Power and control gear rides on the back of a robot's torso, and this panel carries it. Origin: the torso's centreline and the hip roll axis; positions are (height, sideways).

- Side frames: M3 at heights 100, 246 and 378, ±125 sideways.
- Power board, 96 × 204: M3 at heights 139 and 225, at -97, 0 and 97.
- Contactor: four M3 round (280, 0), 28 × 56 apart. Brake resistor: four M3 round (112, 0), 8 × 60 apart.
- Two 40 mm fans at (280, ±90), two M3 each on a diagonal, 32 apart each way, blowing through.
- A rack with about 1 kg of cases stands 42 behind on six M4 pillars, at heights 110, 246 and 375, ±66 sideways.
- Cables pass forward into the torso.
- All gear is fitted from behind, with no access to the front.
- 20 a year.

Every part mounts on one plane, so a flat laser-cut sheet does the job without a bend. I use 5052-H32, 3.04 mm thick. An M3 thread gets six turns in that, so the eighteen screw points for board, contactor, resistor and fans are tapped straight into the sheet. They need no nuts on the side that nobody can reach.

The rack's pillars are M4 and carry a kilogram at 42 mm, so they get pressed-in clinch nuts in 5.4 mm holes.

The panel is 303 high and 260 wide, which leaves 5 mm outside the side frames' screws.

Thirteen rounded windows take out weight and let cables through. They leave strips that run between the screw points. Two 35 mm holes let the fans blow through.

The model, in build123d:

```python
"""Back panel. x up from the roll axis, y across."""

from math import acos, sin, tan
from build123d import *

CLEAR = {2: 2.4, 2.5: 2.9, 3: 3.4, 4: 4.5, 5: 5.5, 6: 6.6, 8: 9}
CLINCH = {3: (4.2, 6.3, 1.5), 4: (5.4, 7.9, 2)}  # shank, body, height
DECK_Z = 72
DECK_T = 10
DECK_Y = 122
FRAME_T = 6
FRAME_TOP = 403
PANEL_T, PANEL_SCREWS = 3.04, (100, 246, 378)
CONTACTOR = (44, 44, 38, 28, 56)
DUMP_RESISTOR = (16, 50, 15, 8, 60)
RACK_POSTS = [(z, y) for z in (110, 246, 375) for y in (-66, 66)]
CONTACTOR_Z = 280
DUMP_Z = 112
FAN, FAN_PITCH, FAN_Y, FAN_Z = (40, 10), 32, 90, 280
POWER_BOARD_Z = 182
POWER_BOARD_SCREWS = [(x, y) for x in (-43, 43) for y in (-97, 0, 97)]


def lathe_section(*corners):
    """Half a turned section from (diameter, z) corners; a third number chamfers that corner."""
    points = []
    for k, (d, z, *edge) in enumerate(corners):
        here = Vector(d / 2, z)
        beside = [Vector(c[0] / 2, c[1]) for c in (corners[k - 1], corners[(k + 1) % len(corners)])]
        points += [here + (p - here).normalized() * edge[0] for p in beside] if edge else [here]
    return Face(Wire.make_polygon([(p.X, 0, p.Y) for p in points]))


def outline(*corners, z=0):
    """A flat face through (x, y) corners; a third number rounds that corner."""
    runs = []
    for k, (x, y, *radius) in enumerate(corners):
        here = Vector(x, y, z)
        a, b = [(Vector(c[0], c[1], z) - here).normalized() for c in (corners[k - 1], corners[(k + 1) % len(corners)])]
        if not radius:
            runs.append([here])
            continue
        half = acos(a.dot(b)) / 2
        reach = radius[0] / tan(half)
        runs.append([here + a * reach, here + (a + b).normalized() * radius[0] * (1 / sin(half) - 1), here + b * reach])
    return closed(runs)


def rounded_box(x0, x1, y0, y1, r, z=0):
    return outline((x0, y0, r), (x1, y0, r), (x1, y1, r), (x0, y1, r), z=z)


def closed(runs):
    """Arcs (three points) and corners (one), joined by straight lines."""
    edges = []
    for run, after in zip(runs, runs[1:] + runs[:1]):
        if len(run) == 3:
            edges.append(Edge.make_three_point_arc(*run))
        if (run[-1] - after[0]).length > 1e-6:
            edges.append(Edge.make_line(run[-1], after[0]))
    return Face(Wire(edges))


def raise_from(face, height, mode=Mode.ADD):
    extrude(face, amount=abs(height), dir=(0, 0, 1 if height > 0 else -1), mode=mode)


def sink(on, spots, *steps):
    """Cuts a hole of (diameter, depth) steps at each spot, down from the plane 'on'."""
    tool = lathe_section((0, 0), *steps, (0, steps[-1][1]))
    cutter = Solid.revolve(tool, 360, Axis.Z)
    add([on * Pos(x, y) * cutter for x, y in spots], mode=Mode.SUBTRACT)


def top(z):
    return Pos(0, 0, z)


def drilled(on, spots, d, depth):
    sink(on, spots, (d, 0), (d, -depth))


def case_screws(case, x=0, y=0):
    return [(x + a * case[3] / 2, y + b * case[4] / 2) for a in (1, -1) for b in (1, -1)]


def fan_screws(y):
    return [(FAN_Z + a * FAN_PITCH / 2, y + a * FAN_PITCH / 2) for a in (1, -1)]


PANEL_FIXINGS = [(z, s * (DECK_Y + FRAME_T / 2)) for z in PANEL_SCREWS for s in (1, -1)]
POWER_BOARD_POSTS = [(POWER_BOARD_Z + x, y) for x, y in POWER_BOARD_SCREWS]
PANEL_THREADS = POWER_BOARD_POSTS + case_screws(CONTACTOR, CONTACTOR_Z) + case_screws(DUMP_RESISTOR, DUMP_Z) + fan_screws(FAN_Y) + fan_screws(-FAN_Y)

half = DECK_Y + FRAME_T + 2
with BuildPart() as panel:
    raise_from(rounded_box(DECK_Z + DECK_T + 6, FRAME_TOP - 12, -half, half, 6), PANEL_T)
    for s in (1, -1):
        raise_from(rounded_box(146, 218, s * 61 - 55, s * 61 + 55, 8), PANEL_T, Mode.SUBTRACT)
        raise_from(rounded_box(308, 367, s * 61 - 55, s * 61 + 55, 8), PANEL_T, Mode.SUBTRACT)
        raise_from(rounded_box(98, 132, s * 97 - 21, s * 97 + 21, 8), PANEL_T, Mode.SUBTRACT)
        raise_from(rounded_box(98, 132, s * 47 - 9, s * 47 + 9, 8), PANEL_T, Mode.SUBTRACT)
        raise_from(rounded_box(232, 254, s * 97 - 21, s * 97 + 21, 8), PANEL_T, Mode.SUBTRACT)
        raise_from(rounded_box(256, 300, s * 51 - 14, s * 51 + 14, 8), PANEL_T, Mode.SUBTRACT)
    raise_from(rounded_box(232, 252, -48, 48, 8), PANEL_T, Mode.SUBTRACT)
    drilled(top(PANEL_T), [(FAN_Z, FAN_Y), (FAN_Z, -FAN_Y)], FAN[0] - 5, PANEL_T)
    drilled(top(PANEL_T), PANEL_FIXINGS, CLEAR[3], PANEL_T)
    drilled(top(PANEL_T), PANEL_THREADS, 3, PANEL_T)
    drilled(top(PANEL_T), RACK_POSTS, CLINCH[4][0], PANEL_T)

result = panel.part
```
